The can encloses a window motor, returns its magnets' flux and holds the shaft's rear bearing. Heights run from its mounting face; x and y from the shaft.

- Two magnets, glued in: backs at radius 18.35 mm, 23 mm wide, from 7.5 to 43.
- Rotor: 24.6 mm across from 12.8 to 37.8; winding 22.6 mm across up to 44.2.
- Rear bush: 10.89 mm over its flutes, 8 mm long from 49.4, a press fit. Behind it a hard disc, 9 x 0.6 mm, lies flat with its back at 58.4 and takes 350 N of thrust.
- Four 3.5 mm screws at (±22, ±10) into plastic posts.
- A rubber seal bears on the inside from 5.5 to 7.1.
- Flux: 0.27 mWb a pole.
- Room in y: 18 mm either side of the shaft.
- Running water, -40 to +85 °C. 1,000,000 a year.

Flux, thrust and water all ask for one closed steel shell. I draw it from 1.6 mm DC01, soft enough for the deep boss and magnetic, then pierce it and plate it with zinc.

The magnets need a radius of 20 mm outside, but the room allows only 18 in y. So the can has two flats, 29.4 mm apart, and its flange stays within 16.2 mm of the shaft. Shallow steps are pressed into the flats; the rotor still clears them by 0.55 mm.

Half of each pole's flux returns through each flat. I estimate 1.5 T there, as the closed end and flange share it; this is to be measured.

The boss is 10.8 mm inside, which grips the bush by 0.09 mm. Its inner corner radius of 0.9 mm lets the 9 mm disc lie flat. The thrust runs through the boss to the flange and four screws, 88 N each. All of it is one sheet thick, with its main edges rounded and no undercut, so that the punches can leave. The sheet may tear over a sharp root, so that of the 3 mm shoulder under the boss is rounded by 0.8 mm outside and 2.4 mm inside. The closed end is flat only to 11.5 mm from the shaft in y. From a shoulder of 11.2 mm radius the rounding would run 0.26 mm past that; from 10.9 mm it ends at 11.46 mm, and fits.

The model, in CadQuery:

```python
"""Can."""

import math
import cadquery as cq

MODULE = 0.7
TEETH = 73
WORM_R = 4.4
LEAD_ANGLE = math.degrees(math.asin(MODULE / (2 * WORM_R)))
LEAD = math.pi * MODULE / math.cos(math.radians(LEAD_ANGLE))
WHEEL_R = LEAD * TEETH / (2 * math.pi)
CENTRES = WHEEL_R + WORM_R
SHEET = 1.6  # one thickness throughout, though a drawn flange thickens
CAN_R, CAN_FLAT, CAN_CORNER = 20, 14.7, 4.5
CAN_H, CAN_EDGE, CAN_ROOT = 46.3, 3.2, 0.8
SHOULDER_R, SHOULDER_H, SHOULDER_SLOPE = 10.9, 3, 20  # the root's rounding just fits on the flat of the closed end
BOSS_R, BOSS_H, BOSS_EDGE = 7, 60, 2.5
PANELS = [(19, 8, 0.25), (13, 40.5, 0.6)]  # width, start and depth of the steps in each flat
FLANGE_RIM, EAR_R, EAR_HOLE = 1.5, 4.5, 3.9
EAR_X, EAR_Y = 22, 10
EARS = [(x, y) for y in (-EAR_Y, EAR_Y) for x in (-EAR_X, EAR_X)]


def at_height(z):
    return cq.Workplane("XY", origin=(0, 0, z))


def can_prism(out, z0, z1):
    """The can's outline, grown by out, from z0 up to z1."""
    r, flat = CAN_R + out, CAN_FLAT + out
    x = math.sqrt(r**2 - flat**2)
    return (
        at_height(z0)
        .moveTo(-x, -flat)
        .lineTo(x, -flat)
        .threePointArc((r, 0), (x, flat))
        .lineTo(-x, flat)
        .threePointArc((-r, 0), (-x, -flat))
        .close()
        .extrude(z1 - z0)
        .edges("|Z")
        .fillet(CAN_CORNER + out)
    )


def can_form(inset):
    """The can's outside (inset 0) or its inside (inset SHEET), on the face of its flange."""
    base = SHEET - inset
    top = CAN_H + SHOULDER_H - inset
    shoulder = (
        at_height(CAN_H - inset)
        .circle(SHOULDER_R - 0.7 * inset)
        .extrude(SHOULDER_H, taper=SHOULDER_SLOPE)
    )
    boss = at_height(top).circle(BOSS_R - inset).extrude(BOSS_H - inset - top)
    plate = at_height(base - SHEET).rect(2 * CENTRES, 2 * CENTRES).extrude(SHEET)

    boss_root = cq.selectors.BoxSelector(
        (-BOSS_R - 0.5, -BOSS_R - 0.5, top - 0.1),
        (BOSS_R + 0.5, BOSS_R + 0.5, top + 0.1),
        boundingbox=True,
    )
    shoulder_root = cq.selectors.BoxSelector(
        (-SHOULDER_R - 0.2, -SHOULDER_R - 0.2, CAN_H - inset - 0.1),
        (SHOULDER_R + 0.2, SHOULDER_R + 0.2, CAN_H - inset + 0.1),
        boundingbox=True,
    )
    can_root = cq.selectors.BoxSelector(
        (-CAN_R - 1, -CAN_R - 1, base - 0.01),
        (CAN_R + 1, CAN_R + 1, base + 0.01),
    )
    form = (
        can_prism(-inset, base, CAN_H - inset)
        .faces(">Z").edges().fillet(CAN_EDGE - inset)
        .union(shoulder)
        .faces(">Z").edges().fillet(BOSS_EDGE - 0.5 - inset)
        .union(boss)
        .faces(">Z").edges().fillet(BOSS_EDGE - inset)
        .edges(boss_root).fillet(CAN_ROOT + inset)
        .edges(shoulder_root).fillet(CAN_ROOT + inset)
        .union(plate)
        .edges(can_root).fillet(CAN_ROOT + inset)
    )

    flat = CAN_FLAT - inset
    for width, start, depth in PANELS:
        panel = (
            cq.Workplane("YZ")
            .polyline([
                (flat + 0.2, start - 0.8),
                (flat - depth, start + 4 * depth),
                (flat - depth, CAN_H),
                (flat + 0.2, CAN_H),
            ])
            .close()
            .extrude(width / 2 + inset / 3, both=True)
        )
        form = form.cut(panel).cut(panel.mirror("XZ"))
    return form


def flange_prism():
    ears = (
        cq.Workplane("XY")
        .rect(2 * (EAR_X + EAR_R), 2 * (EAR_Y + EAR_R))
        .extrude(BOSS_H)
        .edges("|Z")
        .fillet(EAR_R)
    )
    return can_prism(FLANGE_RIM, 0, BOSS_H).union(ears)


ear_holes = cq.Workplane("XY").pushPoints(EARS).circle(EAR_HOLE / 2).extrude(SHEET)

result = can_form(0).intersect(flange_prism()).cut(can_form(SHEET)).cut(ear_holes)
```
